This small part ties a thruster's round duct to the plastic panel that it passes through. Four sit round each of seven ducts, so 140 a year.

The duct has a flat at right angles to the panel, 13.2 mm wide and reaching 14.3 mm above the panel's face. Measure from the line where the flat's plane meets that face. On the centre line there is a 2.3 mm pilot hole in the panel 9.5 mm from the line, and another in the flat 9.5 mm up. Both take 2.9 mm tapping screws with 5.5 mm heads. The panel's cut-out leaves the first 0.7 mm beside the flat unsupported.

Thrust and the thruster's weight together pull 27 N along the duct's axis, shared by the four, in either direction. It lives in pool and sea water, and hands reach past it.

Two faces at right angles and two screws call for an angle. I cut it by laser from 1.5 mm 316 sheet, which stands sea water, and fold it once. At 140 a year a stamping die would not pay.

Each leg is 14 mm long and 13 mm wide, just inside the 13.2 mm flat. The 3.2 mm holes sit 9.5 mm from the outer corner, to match the pilots, and leave 2.9 mm of metal to the leg's end. With a 1.5 mm inside bend radius, both screw heads lie on flat metal and clear each other.

One clip carries about 7 N at a lever of 9.5 mm, or 67 N mm. Across the screw hole 9.8 mm of width remains, so the stress is 67 / (9.8 × 1.5² / 6) = 18 MPa, far below yield.

The free corners are rounded to 2 mm and the piece is tumbled, for the hands.

The part in CadQuery (millimetres):

```python
"""Duct clip."""

import cadquery as cq

CLIP_LEG = 14
CLIP_W = 13
CLIP_T = 1.5
CLIP_CORNER = 2
CLIP_HOLE_AT = 9.5
CLIP_HOLE = 3.2

clip = (
    cq.Workplane("XZ")
    .polyline([(0, 0), (CLIP_LEG, 0), (CLIP_LEG, CLIP_T), (CLIP_T, CLIP_T), (CLIP_T, CLIP_LEG), (0, CLIP_LEG)])
    .close()
    .extrude(CLIP_W / 2, both=True)
)
clip = clip.edges(cq.selectors.NearestToPointSelector((0, 0, 0))).fillet(2 * CLIP_T)
clip = clip.edges(cq.selectors.NearestToPointSelector((CLIP_T, 0, CLIP_T))).fillet(CLIP_T)
clip = clip.edges("(|Z and >X) or (|X and >Z)").fillet(CLIP_CORNER)

clip = clip.cut(cq.Workplane("XY", origin=(CLIP_HOLE_AT, 0, 0)).circle(CLIP_HOLE / 2).extrude(CLIP_T))
clip = clip.cut(cq.Workplane("YZ", origin=(0, 0, CLIP_HOLE_AT)).circle(CLIP_HOLE / 2).extrude(CLIP_T))

result = clip
```
